Each end of a sliding clamp plate needs a collar that guides it on a post and carries the locking knob. Heights are in mm from the plate's top face.
- The plate is 5 thick. M4 countersunk screws come up through it, 18 from the post's axis, at 60°, 180° and 300° from the knob.
- A plastic sleeve, 25.08 outside, is pressed in and guides the plate on the post.
- The knob's M8 stud passes through the sleeve at 22.5 and presses on the post with 940 N. Its hub comes within 29.5 of the post's axis.
- The user lifts and swings the plate by this part.
- 70% ethanol, daily handling.
- Two per machine, 2,400 a year.

The collar is mainly a nut for the knob, so the stud's thread sizes it. With a 25 mm bore and 45 mm outside, the wall is 10 mm, which gives the M8 stud 1.25 diameters of thread in aluminium. The hub still stays 7 mm away when the stud is fully in.

At 45 mm high it gives the sleeve a long seat and the hand something to hold, with the knob's thread halfway up. The 25 mm bore grips the sleeve by 0.08 mm and is finished in one chucking.

Three blind M4 threads, 10 mm deep, take the plate's screws. None lies below the stud's thread, and each keeps 3.5 mm from the bore and 2.5 mm from the outside.

6061-T6 keeps the lifted weight low. It is turned from bar, cross drilled, tapped and anodised black. The top is chamfered 0.8 mm outside, for the hand, and 0.5 mm at the bore.

The part in build123d (millimetres):

```python
"""Collar."""

from math import cos, radians, sin, tan
from build123d import *

COLLAR_D, COLLAR_H, COLLAR_BORE = 45, 45, 25
COLLAR_SCREWS = [(18 * cos(radians(a)), 18 * sin(radians(a))) for a in (60, 180, 300)]
STUD_D = 8
TAP_DRILL = {3: 2.5, 4: 3.3, 5: 4.2, 6: 5, 8: 6.8}
BLIND = {4: (10, 13), 5: (10, 13), 6: (12, 15), 8: (22, 26)}  # depth of thread and of drill
UP = (Align.CENTER, Align.CENTER, Align.MIN)


def turned(outline):
    """A round body from its (r, z) outline."""
    with BuildPart() as body:
        with BuildSketch(Plane.XZ):
            Polygon(*outline, align=None)
        revolve(axis=Axis.Z)
    return body.part


def tapped(d):
    """A blind tapped hole going down from z = 0, with its drill's point."""
    thread, drill = BLIND[d]
    core = TAP_DRILL[d] / 2
    return turned([(0, 0), (d / 2, 0), (d / 2, -thread), (core, -thread), (core, -drill), (0, -drill - core * tan(radians(20)))])


outer, bore = COLLAR_D / 2, COLLAR_BORE / 2
with BuildPart() as collar:
    add(turned([(bore, 0), (outer, 0), (outer, COLLAR_H - 0.8), (outer - 0.8, COLLAR_H), (bore + 0.5, COLLAR_H), (bore, COLLAR_H - 0.5)]))
    with Locations(Location((0, 0, COLLAR_H / 2), (0, 90, 0))):
        Cylinder(STUD_D / 2, COLLAR_D, align=UP, mode=Mode.SUBTRACT)
    with Locations(*[Location((*at, 0), (180, 0, 0)) for at in COLLAR_SCREWS]):
        add(tapped(4), mode=Mode.SUBTRACT)

result = collar.part
```
